The robot's formed side cover is only 3 mm thick and stands well off the aluminium side wall behind it. Near the top it needs a stiffener that spans the gap, places the cover on the wall and passes on a push of 80 N from somebody's hip.

Distances are outwards from the robot's middle and lengthways from its axis.
- The wall's outer face is at 135 mm, and the wall is 3 mm thick. It has two slots of 20.5 x 8.5 mm, 110 mm ahead and behind.
- The cover's inside is flat at 170 mm, then rounds off with 13 mm radius into a circle of 222 mm about the axis. The cover ends at 141.6 mm.
- A 5 mm cable climbs at 158 mm, close to the axis, and bends into the wall just above.

The same piece should fit left and right. 600 a year.

One flat shape does everything here, so I have it cut by water jet from 8 mm ABS, which bonds to the cover. A laser would melt and char ABS this thick, and the fumes are poisonous. It is symmetrical fore and aft, and turned over it fits the other side.

The outer edge copies the cover's inside: flat at 170 mm, 13 mm corners, then the 222 mm circle. It is 338 mm long and so supports the cover almost from edge to edge. The straight inner edge bears on the wall. Two tabs, 20 mm wide and 3 mm deep, drop into the wall's slots; their sides slope by 15 degrees so they find their way in blind.

For the cable there is a notch 50 mm wide and 28 mm deep, open towards the wall so the cable can bend in. It leaves 7 mm of rib. With 80 N in the middle of the notch that neck sees 80 × 50 / 4 / 65 = 15 MPa, which ABS carries.

The part in build123d (millimetres):

```python
"""Upper skin rib."""

import math
from build123d import *

SIDES = (-1, 1)
WALL = 3  # plastic covers
SKIN_GAP = 1.5
CONE_R, CONE_Z, TAPER = 232, 290, 0.016
FLAT_Y = 173
FLAT_EDGE = 16
FRONT_Y = 140
SPLIT_Y = FRONT_Y + SKIN_GAP  # the cover ends 0.1 mm outside this
SKIN_RIB_Z = (381, 597, 721)
SKIN_RIB_NOTCH = (50, 28)
TAB_X = 110
TAB_W = 20
FRAME_Y = 132
FRAME_T = 3
RIB_T = 8


def cone_r(z):
    return CONE_R - (z - CONE_Z) * TAPER


z = SKIN_RIB_Z[2]

r, wall_y = cone_r(z + RIB_T) - WALL, FRAME_Y + FRAME_T
with BuildPart() as rib:
    with BuildSketch() as shape:
        Circle(r)
        Rectangle(3 * r, 2 * (FLAT_Y - WALL), mode=Mode.INTERSECT)
        fillet(shape.vertices().filter_by(lambda v: abs(v.Y) > SPLIT_Y), FLAT_EDGE - WALL)
        with Locations((0, wall_y)):
            Rectangle(2 * math.floor(math.sqrt(r**2 - (SPLIT_Y + SKIN_GAP) ** 2)), r, align=(Align.CENTER, Align.MIN), mode=Mode.INTERSECT)
            RectangleRounded(SKIN_RIB_NOTCH[0], 2 * SKIN_RIB_NOTCH[1], 10, mode=Mode.SUBTRACT)  # for the cable
        with Locations(*((s * TAB_X, wall_y) for s in SIDES)):
            Trapezoid(TAB_W, FRAME_T, 75, rotation=180, align=(Align.CENTER, Align.MIN))
    extrude(amount=RIB_T)

result = rib.part
```
